Behind the two motors of a small crane's trolley goes a part that carries the rear ends of both wheel axles and hides the motors, 1,500 a year. From the midpoint between the axles, they lie at ±28 mm and run in flanged bronze bushes, 8 mm outside; two pillars at ±11 mm and 6 mm up hold the part 28 mm from the chassis, each ending in a spigot 4.95 mm across and 1.2 mm long with an M3 thread in it. The motors reach 39 mm to each side and from 8 to 73 mm down, a cover's side walls slide past at ±44.75 mm, and the two bushes together carry at most 6 N.

Axles bind if their front and rear bushes don't line up, so position matters here and strength doesn't. A flat plate of 1.5 mm steel keeps all four holes in one cut.

- **Pillar holes:** reamed to 5 mm, they fit the 4.95 mm spigots with 0.05 mm of play, less what the plating takes up. The spigots locate the plate, and the screws only clamp it. The 1.5 mm sheet is thicker than the 1.2 mm spigot, so a washer and screw pull it down tight.
- **Bush holes:** reamed to 8 mm for a press fit.
- **Outline:** 88 mm wide, so it passes inside the cover's walls with 0.75 mm a side. It reaches from 13 mm above the axles to 74 mm below, which hides the motors.

It is laser-cut, tumbled and zinc plated. There are no bends that could shift the holes.

The model, in CadQuery:

```python
"""Trolley back. x is the trolley's x, y the height from under the crane's feet, so the midpoint between the axles is at (0, 746); the pillars' spigots keep its bushes in line with those of the chassis."""

import cadquery as cq

SIDES = (-1, 1)
SHEET = 1.5
ROD_Z = 732
AXLE_HALF = 28
RIDE = 14
AXLE_Z = ROD_Z + RIDE
BUSH_D = 8
TROLLEY_LOW = 672
TROLLEY_HIGH = 760
CHEEK_X = 44.5
PILLARS = [(s * 11, 752) for s in SIDES]
PILLAR_HOLE = 5

top = TROLLEY_HIGH - 1
plate = (
    cq.Workplane("XY", origin=(0, (top + TROLLEY_LOW) / 2, 0))
    .rect(2 * CHEEK_X - 1, top - TROLLEY_LOW)
    .extrude(SHEET)
    .edges("|Z")
    .fillet(3)
)
bushes = (
    cq.Workplane("XY")
    .pushPoints([(s * AXLE_HALF, AXLE_Z) for s in SIDES])
    .circle(BUSH_D / 2)
    .extrude(SHEET)
)
pillars = cq.Workplane("XY").pushPoints(PILLARS).circle(PILLAR_HOLE / 2).extrude(SHEET)

result = plate.cut(bushes).cut(pillars)
```
